The steel deck over a serving robot's base ends at each side in a bare 1.5 mm edge, which must press on a foam strip and keep spills out. On its own the edge is too thin and too limp. Add what it needs underneath.

In (y aft from the drive axle, z above the floor), the edge runs level at z 276 to y −40, then falls straight toward (235, 142) and stops 9 mm short of it. Along that slope the deck also falls outward, and its sheet meets the wall at 45°. The foam is stuck on the wall alongside, starts at y −203, follows the same line and is 10 mm high. It is 3 mm thick when free, and the deck's edge stands 2.1 mm from the wall. A flange of the front cover, 1.5 mm thick and with its ends flush with the deck's edge, lies under the deck as far back as y −181. The rear panel stays 5 mm inboard of the edge. The deck lifts off for service and is wiped daily. Two per robot, 120 a year.

The foam needs a face 10 mm high, and on the level the deck gives 1.5 mm of it. A strip 8.5 mm high, set on edge under the deck and flush with it, gives the rest. Measured vertically, the height is the same on the level and on the slope. But on the slope the leaning sheet offers the foam only its upper corner, and the strip lies 0.3 mm clear of the sheet. The groove between them, 1.5 mm high at the face, would let spills through. A TIG weld with filler closes it along the whole slope, 297 mm, and is dressed flush, so the foam has its full face there too. It is laid in short runs that join up, so that the heat warps the thin sheets less.

It is laser-cut from 1.5 mm DC01, the deck's own gauge, so the two weld well and are dressed and coated together. The change of slope at y −40 is cut into the flat outline, so the strip runs past that corner in one piece and needs no bend. On edge it is (8.5/1.5)² = 32 times as stiff against sagging as the same strip laid flat.

It starts at y −180, 1 mm behind the front cover's flange, and ends at y 227, with the deck's edge. Ahead of it, the foam's first 23 mm meet only the edges of the deck and the flange, 3 mm high together and 7 mm short of the face it needs. The strip can't run on under the flange, which would catch it when the deck is lifted off. So the front cover's designer is asked for a tab of the same sheet, 20 mm long and 7 mm high, welded on edge under each end of the flange, flush with its side and rear edges, before the cover is coated. Of the 23 mm, 3 then keep the low face: 2 mm at the flange's front bend, and the 1 mm gap between tab and strip.

Being flat, one part fits both sides. Hands hold its lower edge when the deck is lifted off, and the laser leaves that edge sharp. It and both ends are therefore broken by 0.3 mm on both faces, before coating; the upper edge is welded and stays square. At the break the strip stands at most 2.1 + 0.3 = 2.4 mm from the wall, so the 3 mm foam is still pressed over its whole height.

CAD program (FreeCAD, mm):

```python
"""Deck cheek. Welded under the deck's side edge, which it stiffens; its face squeezes the seal."""

import math
import FreeCAD as App
import Part
from FreeCAD import Vector

SKIN = 1.5
EDGE_BREAK = 0.3  # on cut edges that a hand meets
SEAL_GAP = 2.1
SEAL_W = 10
HALF_LENGTH = 235
TUBE = 25
FRAME_Z = 90
FRAME_TOP = FRAME_Z + TUBE
SKIRT_Z, APRON_Z, DECK_Z = 142, 229, 276
LAP = SKIN + 0.2  # one coated sheet over another
BAND_Y = -203
INNER_X = 220
DECK_X, DECK_WAIST_Y, DECK_REAR_X, DECK_REAR_Y = INNER_X - SEAL_GAP, -40, 115, 195
HIP = [(DECK_X, DECK_WAIST_Y, DECK_Z), (DECK_REAR_X, DECK_REAR_Y, DECK_Z), (DECK_X, HALF_LENGTH, SKIRT_Z)]  # waist, rear corner and heel
APRON = [(-209, FRAME_TOP), (-HALF_LENGTH, FRAME_TOP), (-HALF_LENGTH, SKIRT_Z), (BAND_Y - LAP, APRON_Z), (BAND_Y - LAP, DECK_Z - SKIN), (-181, DECK_Z - SKIN)]


def between(p, q, distance):
    """The point that lies so far from p toward q."""
    return tuple(a + (b - a) * distance / math.dist(p, q) for a, b in zip(p, q))


front = APRON[-1][0] + 1
margin = SKIN  # on the slope this leaves a groove under the leaning sheet, which a weld fills
t = SKIN

edge = [(front, DECK_Z), HIP[0][1:], between(HIP[2], HIP[0], 9)[1:]]
corners = [Vector(0, y, z - SEAL_W) for y, z in edge] + [Vector(0, y, z - margin) for y, z in reversed(edge)]
strip = Part.Face(Part.makePolygon(corners + corners[:1])).extrude(Vector(t, 0, 0))

welded = [e for f in strip.Faces if f.normalAt(0, 0).z > 0.1 for e in f.Edges]  # the upper edge stays square
sides = [f for f in strip.Faces if abs(f.normalAt(0, 0).x) > 0.99]
cut_edges = [e for f in sides for e in f.Edges if not any(e.isSame(w) for w in welded)]
strip = strip.makeChamfer(EDGE_BREAK, cut_edges)

result = strip
Part.show(result)
```
